Please design the piece that fixes a 35 mm stepper motor to its host and holds the front bearing. Take the motor's axis as datum, with z = 0 on the front of the steel can.

The can's front is flat out to 31.4 mm diameter, with an opening in its middle that is clear to 18.5 mm. Two pegs stand on it, 1.6 mm across and 0.2 high, at x = ±13.5. The host has two M3 screws at x = ±21, and its bracket lies flat on your outer face, which must stay plain there. Behind the screws the can is 35 mm across.

A bronze bushing with a 6.03 mm spigot sits on the axis. Its 10 mm head lies outside, and it can be swaged behind anything up to 1 mm thick.

The shaft carries 3 N sideways, 7 mm in front of your outer face, and the motor's torque is 20 mN m. Stay within 27 mm of the axis. Dry indoor air; 500,000 a year.

The loads are small: 20 mN m over screws 42 mm apart is about 0.5 N at each. What matters is position and a flat face. A stamping in 0.8 mm galvanised steel gives both, and it can be welded to the can.

The outline is a diamond. Its middle is 32 mm across, which covers the can's flat front, and straight sides run to ears of 3.6 mm radius. That leaves 2 mm of metal round each 3.2 mm screw hole and makes the part 49.2 mm long, 24.6 mm from the axis.

The 6 mm bearing seat is reamed after piercing, for 0.03 mm of interference on the spigot. The seats for the pegs are coined into the back, 1.65 mm across and 0.24 deep, so the pegs don't hold the plate off the can. Blind seats leave 0.56 mm of sheet over them and keep the bracket's face plain.

The part in CadQuery (millimetres):

```python
"""Flange. The seats for the can's pegs lie in line with the ears, and leave the face plain."""

import math
import cadquery as cq

SHEET = 0.8                     # thickness of the galvanised steel
HOLE_PITCH = 42                 # the 35 mm frame's standard face: two M3 screws, 42 apart
MOUNT_HOLE = 3.2
EAR_R = 3.6
FLANGE_W = 32
SEAT_D = 6                      # H7 seat of a bushing
PLATE_PEG_AT = 13.5
PLATE_PIT_D, PLATE_PIT_H = 1.65, 0.24   # seats for the can's pegs, coined into the flange's back


def flange_corners():
    """The diamond's corners, each with the radius that rounds it."""
    slant = math.acos((FLANGE_W / 2 - EAR_R) / (HOLE_PITCH / 2))
    tip = HOLE_PITCH / 2 + EAR_R / math.cos(slant)
    side = FLANGE_W / 2 / math.sin(slant)
    return [(tip, 0, EAR_R), (0, side, FLANGE_W / 2), (-tip, 0, EAR_R), (0, -side, FLANGE_W / 2)]


def plate_pegs(angle):
    """The places of the seats for the can's two pegs."""
    return cq.Workplane("XY").polarArray(PLATE_PEG_AT, angle, 360, 2)


flange = (
    cq.Workplane("XY")
    .polyline([(x, y) for x, y, _ in flange_corners()])
    .close()
    .extrude(SHEET)
)
for x, y, radius in flange_corners():
    corner = cq.selectors.NearestToPointSelector((x, y, SHEET / 2))
    flange = flange.edges("|Z").edges(corner).fillet(radius)

flange = (
    flange.faces(">Z").workplane(origin=(0, 0, 0))
    .hole(SEAT_D)
    .rarray(HOLE_PITCH, 1, 2, 1)
    .hole(MOUNT_HOLE)
    .cut(plate_pegs(0).circle(PLATE_PIT_D / 2).extrude(PLATE_PIT_H))
)

result = flange
```
